Each drive wheel of a small driverless vehicle rides on an arm that swings ±4° about a 16 mm pin lying across the vehicle. Two of these pieces hold the pin, one on each side of the arm's hub. The pin's axis lies 91 mm below the flat underside of a 6 mm steel chassis plate, from which the piece hangs, and 45 mm above the floor. Bronze collars 28 mm across bear on its inner face. At the pin, one piece takes up to 750 N along the vehicle and 300 N across it. Nothing may hang lower than 20 mm above the floor, which is dry and indoors. The shop needs 480 a year.

The sideways load governs, because it bends the piece across its thickness. I cut it from 8 mm S235 plate and let it widen from 40 mm at the pin to 70 at the chassis, where it is welded. There 300 N × 91 mm = 27 N m acts on 70 × 8² / 6 = 747 mm³, which is 37 MPa. The load along the vehicle gives only 10 MPa.

The lower end is a 20 mm radius about the pin. That leaves 12 mm of metal round the hole and 25 mm to the floor. It also backs the whole 28 mm collar.

Welding would pull two finished holes out of line, so each pair is drilled and reamed together afterwards.

The part in OpenSCAD (millimetres):

```openscad
// Pivot lug. The origin is on the pin's axis, y runs up to the chassis plate, z through the thickness.

$fn = 96;

BASE_Z = 136;
PIVOT_Z = 45;
PIVOT_D = 16;
LUG_T = 8;
LUG_R = 20;
LUG_ROOT = 70;

rise = BASE_Z - PIVOT_Z;

module lug() {
    linear_extrude(LUG_T)
        difference() {
            union() {
                polygon([
                    [-LUG_R, 0],
                    [LUG_R, 0],
                    [LUG_ROOT / 2, rise],
                    [-LUG_ROOT / 2, rise]
                ]);
                circle(LUG_R);
            }
            circle(d = PIVOT_D);
        }
}

lug();
```
